Two servo drives sit side by side in a vehicle's rear bay and must shed their heat into the 10 mm steel floor. Allow 40 W from each at full power. They also have to come out together, quickly, because the motors can only be removed through their space.

Each drive is 140 × 40 mm at its base and 100 mm tall. Its 3 mm thick lugs take M4 screws 154 mm apart, on the drive's long axis. The drives stand parallel, with these axes 52 mm either side of the centre line. Between them screws can be reached from above, but leads run lengthwise on the centre line: a 6.5 mm battery lead, its middle 10 mm above the floor and both ends fixed beyond the drives' space, and three charging leads above the drives.

The floor can be tapped anywhere within 210 mm along the vehicle and 230 mm across it. Dry bay, no fan. 150 vehicles a year, one set in each.

Screwed straight to the floor, the drives would have to come out one by one. I put both on one aluminium plate that lifts out with them.

It is 186 × 160 × 6 mm of 6061, laser-cut flat. Each drive's 40 W passes down through 140 × 40 mm of base, and 6 mm of aluminium costs only about 0.3 K there. The plate also spreads the heat over a floor area 2.7 times that of the two bases.

Six millimetres gives the M4 drive screws enough thread, so nothing sticks out below and the plate lies flat on the steel. The drives leave a gap 64 mm wide between them. Four M5 screws stand in it, at ±78 mm along and ±15 mm across, where a key reaches them from above. Removing those four, and the drives' own leads, doesn't yet free the unit: the leads on the centre line cross over the plate and hold it down. Before the vehicle is built, the battery lead must be moved to the floor beside the plate, where 35 mm is free. The three charging leads must be taken off at one end and drawn aside each time the unit comes out. Bare metal is left uncoated for good contact in the dry bay.

CAD program (FreeCAD, mm):

```python
"""Heat plate. Spreads the servo drives' heat into the floor plate."""

import FreeCAD as App
import Part
from FreeCAD import Vector

CLEAR = {3: 3.4, 4: 4.5, 5: 5.5, 6: 6.6, 8: 9}
SINK_X, SINK_SIZE = 367, (186, 160, 6)
SINK_SCREWS = [(SINK_X + x, y) for x in (-78, 78) for y in (-15, 15)]
SERVO_Y = 52
SERVO_SCREW = 77
SIDES = (-1, 1)  # left, right
SERVO_SCREWS = [(x, side * SERVO_Y) for side in SIDES for x in (-SERVO_SCREW, SERVO_SCREW)]


def holes(points, diameter):
    return [Part.makeCylinder(diameter / 2, SINK_SIZE[2] + 2, Vector(x, y, -1)) for x, y in points]


plate = Part.makeBox(*SINK_SIZE, Vector(-SINK_SIZE[0] / 2, -SINK_SIZE[1] / 2, 0))
corners = [e for e in plate.Edges if e.BoundBox.ZLength > SINK_SIZE[2] / 2]
plate = plate.makeFillet(6, corners)
plate = plate.cut(holes([(x - SINK_X, y) for x, y in SINK_SCREWS], CLEAR[5]))
plate = plate.cut(holes(SERVO_SCREWS, 4))

result = plate
Part.show(result)
```
